Positions: y rearward of the tilt axis, z above the bench, in mm, on the outer face of a steel side plate.
- Holds a live welding socket's bracket off the earthed side plate of a turntable.
- Side plate: M4 threads at y -61 and -39, z 267, for screws 14 long. An M8 screw's head lies below, its top at y -57, z 258, and can bear weight.
- Bracket: its flat ear, 3 thick, lies on the outside from y -65 to -42 and z 277 to 327. Two M5 screws fix it, at y -57, z 286.5 and 317.5. They are live and need 3 mm of air to the side plate.
- Pivot cap: a steel disc 54 across and 6 thick lies on the same face, its middle at y 0, z 315. The block must stay clear of it.
- Load: a heavy welding lead hangs from the socket and gets tugged.
- Spatter and dust. 600 a year.

Two sets of screws meet in this block and may never touch: earthed ones into the plate, live ones into the bracket. The live M5 heads go in from the back and are sunk 3 mm below it, which gives the air gap. The head's cone takes another 2.85 mm. At 10 mm thick the block keeps just over 4 mm of material under each head.

The earthed M4 screws go in from the front, flush, and their heads end 5.5 mm below the ear. Being 10 mm thick, the block lets 14 mm screws reach 4 mm into the side plate.

It is 44 x 70 mm, covers the whole ear, and stands with its lower edge on the M8 head. The lead's weight so rests on that head and not on two small screws. Phenolic laminate sheet is milled from the back; the front holes are drilled in a jig.

CAD program (build123d, mm):

```python
"""Socket insulator. z = 0 lies on the side plate, and z points away from it; x runs forward from the brief's y -50, y runs up from its z 293. The bracket's screws are sunk clear of the plate."""

from build123d import *

CLEAR = {3: 3.4, 4: 4.5, 5: 5.5, 6: 6.6, 8: 9, 10: 11}  # ISO 273 medium
SUNK_HEAD = {3: (6.72, 2), 4: (8.96, 2.5), 5: (11.2, 3), 10: (22.4, 6)}  # ISO 10642: head, key
PLATE_SCREW = 4
SOCKET_AT = (-183.5, -45, 302)
BLOCK_T, BLOCK_W, BLOCK_H, BLOCK_AT, BLOCK_SCREWS, BLOCK_SINK = 10, 44, 70, (-50, 293), [(-61, 267), (-39, 267)], 3
MOUNT_SCREWS = [(-12, -15.5), (-12, 15.5)]  # y and z from the socket
Z = Vector(0, 0, 1)
UP, DOWN = (Align.CENTER, Align.CENTER, Align.MIN), (Align.CENTER, Align.CENTER, Align.MAX)


def on(at, z, x=None):
    """A place whose z axis points along z."""
    return Plane(origin=at, z_dir=z, x_dir=x).location


def disc(d, z0, z1, mode=Mode.ADD):
    with Locations((0, 0, (z0 + z1) / 2)):
        Cylinder(d / 2, abs(z1 - z0), mode=mode)


def bore(d, z0, z1):
    disc(d, z0, z1, Mode.SUBTRACT)


def countersunk(size, depth, sunk=0):
    """A hole down from the current places for an ISO 10642 screw, whose head lies so far under the face."""
    head = SUNK_HEAD[size][0]
    bore(CLEAR[size], 0, -depth)
    Cone(0, head / 2 + sunk, head / 2 + sunk, align=DOWN, mode=Mode.SUBTRACT)


def block_holes():
    """On the socket insulator: the screws into the side plate, and those that carry the socket bracket."""
    fixed = [(BLOCK_AT[0] - y, z - BLOCK_AT[1]) for y, z in BLOCK_SCREWS]
    live = [(BLOCK_AT[0] - SOCKET_AT[1] - y, SOCKET_AT[2] + z - BLOCK_AT[1]) for y, z in MOUNT_SCREWS]
    return fixed, live


fixed, live = block_holes()
with BuildPart() as insulator:
    Box(BLOCK_W, BLOCK_H, BLOCK_T, align=UP)
    with Locations(*[(x, y, BLOCK_T) for x, y in fixed]):
        countersunk(PLATE_SCREW, BLOCK_T)
    with Locations(*[on((x, y, 0), -Z) for x, y in live]):
        countersunk(5, BLOCK_T, BLOCK_SINK)

result = insulator.part
```
